Each breaker pole has a trip unit in which this conductor does two things: it warms a bimetal's foot with about 1 W at 30 A, and it is the single turn of a magnet that trips on short circuits.

Datum: pole's centre line on the case's back, y to the line end, z forward.
- Bimetal: foot 10 wide, top face z 9.5, ending at y -24; this part warms it here and passes the pole's current on to it, through spot welds foot to foot. Both feet are held on the case's sill, y -34 to -24, with a pilot hole at y -29.
- Shunt sleeve, 7.4 x 2.5: brazed to a face at y -37, z 38.5.
- Magnet yoke: 10.8 wide inside, z 16 to 35, welded to the same face at z 19.
- Armature: its tail rests on a face at y -39, z 13 to 14. Its spring, 4 outside and 0.35 wire, presses there at z 28 and must not wander.

It runs at about 90 °C. Quantity 12,000 a year.

Heat has to come from the part's own resistance. Stainless steel 304 in a 10 x 2 section gives 0.73 x 0.029/20 = 1.06 milliohms over the 29 mm from sleeve to foot, and 30² x 0.00106 = 0.95 W. Copper of this size would give about 0.02 W.

The strip is an L. Its upright runs through the yoke, which makes it the magnet's turn, and 10 wide leaves 0.4 to the yoke on each side. At 2 thick it offers the faces at y -37 and y -39 that the yoke and the armature need. It ends at z 40, just above the sleeve.

The foot lies flat on the bimetal's foot and is spot-welded to it, so the heat and the current pass straight into it, and the current doesn't depend on the screw's grip in plastic. A 3.1 hole takes one screw into the sill for both.

A stud 3.1 across is pushed 0.6 out of the upright and centres the spring, whose inside is 3.3. It costs no extra piece, as the press makes it while blanking. The foot is then bent to an inner radius of 2.

The part in build123d (millimetres):

```python
"""Heater. The magnet's single turn; its milliohm warms the bimetal's foot."""

from math import acos, copysign, sin, tan
from build123d import *

HALF_SHEAR = 0.6
BUTTRESS_Y = (-34, 17)
STRAP_W = 10
BIMETAL = (10, 1.5, 45)
BIMETAL_Z = 8
HEATER_T, HEATER_Y, HEATER_Z = 2, -37, (BIMETAL_Z + BIMETAL[1], 40)
SILL_Y = (BUTTRESS_Y[0], -24)
SILL_SCREW_Y = -29
SILL_HOLE = 3.1
ARMATURE_SPRING, ARMATURE_SPRING_Z = (4, 0.35, 6.2), 28


def peg(spring):
    """The diameter of a peg inside a coil."""
    return spring[0] - 2 * spring[1] - 0.2


CUT = Mode.SUBTRACT
THROUGH = 400


def plan(z=0):
    """Sketch in x and y; extrudes toward +z."""
    return Plane.XY.offset(z)


def side(x=0):
    """Sketch in y and z; extrudes toward +x."""
    return Plane.YZ.offset(x)


def front(y=0):
    """Sketch in x and z; extrudes toward -y."""
    return Plane.XZ.offset(-y)


def outline(corners, mode=Mode.ADD):
    """A polygon; a third number rounds that corner."""
    if sum(a[0] * b[1] - a[1] * b[0] for a, b in zip(corners, corners[1:] + corners[:1])) < 0:
        corners = corners[::-1]
    points, ends, edges = [Vector(c[0], c[1]) for c in corners], [], []
    for k, (corner, p) in enumerate(zip(corners, points)):
        radius = corner[2] if len(corner) > 2 else 0
        if not radius:
            ends.append((p, p))
            continue
        a, b = (points[k - 1] - p).normalized(), (points[(k + 1) % len(points)] - p).normalized()
        half = acos(a.dot(b)) / 2
        ends.append((p + a * radius / tan(half), p + b * radius / tan(half)))
        edges.append(Edge.make_three_point_arc(ends[-1][0], p + (a + b).normalized() * (radius / sin(half) - radius), ends[-1][1]))
    edges += [Edge.make_line(ends[k - 1][1], e[0]) for k, e in enumerate(ends) if (ends[k - 1][1] - e[0]).length > 1e-6]
    face = Face(Wire.combine(edges)[0])
    add(face if face.normal_at().Z > 0 else -face, mode=mode)


def discs(d, centres=((0, 0),), mode=Mode.ADD):
    with Locations(*centres):
        Circle(d / 2, mode=mode)


def folded(path, t, radius=None, lift=0):
    """The section of a bent sheet; the metal lies left of the path. With a lift, it is that of a second sheet nested so far left of it."""
    radius = radius or t
    points = [Vector(*p) for p in path]
    ways = [(b - a).normalized() for a, b in zip(points, points[1:])]
    near, far = [], []
    for p, a, b in zip(points, ways[:1] + ways, ways + ways[-1:]):
        turn = a.cross(b).Z
        for face, depth in ((near, lift), (far, lift + t)):
            q = p + Vector(-a.Y - b.Y, a.X + b.X) * depth / (1 + a.dot(b))
            face.append((q.X, q.Y, 0 if abs(turn) < 1e-9 else radius + t - depth if turn > 0 else radius + depth))
    outline(near + far[::-1])


def pierce(reach=THROUGH):
    """Cuts the last sketch through, to both sides."""
    extrude(amount=reach, both=True, mode=CUT)


def half_shear(d, z, face, back):
    """A stud pushed out of the face of an upright strip."""
    for y, mode in ((face, Mode.ADD), (back, CUT)):
        with BuildSketch(front(y)) as stud:
            discs(d, [(0, z)])
        extrude(stud.sketch, copysign(HALF_SHEAR, back - face), mode=mode)


z0, z1 = HEATER_Z
with BuildPart() as heater:
    with BuildSketch(side()):
        folded([(HEATER_Y - HEATER_T, z1), (HEATER_Y - HEATER_T, z0), (SILL_Y[1], z0)], HEATER_T)
    extrude(amount=STRAP_W / 2, both=True)
    with BuildSketch(plan(z0)):
        discs(SILL_HOLE, [(0, SILL_SCREW_Y)])
    pierce(HEATER_T)
    half_shear(peg(ARMATURE_SPRING), ARMATURE_SPRING_Z, HEATER_Y - HEATER_T, HEATER_Y)

result = heater.part
```
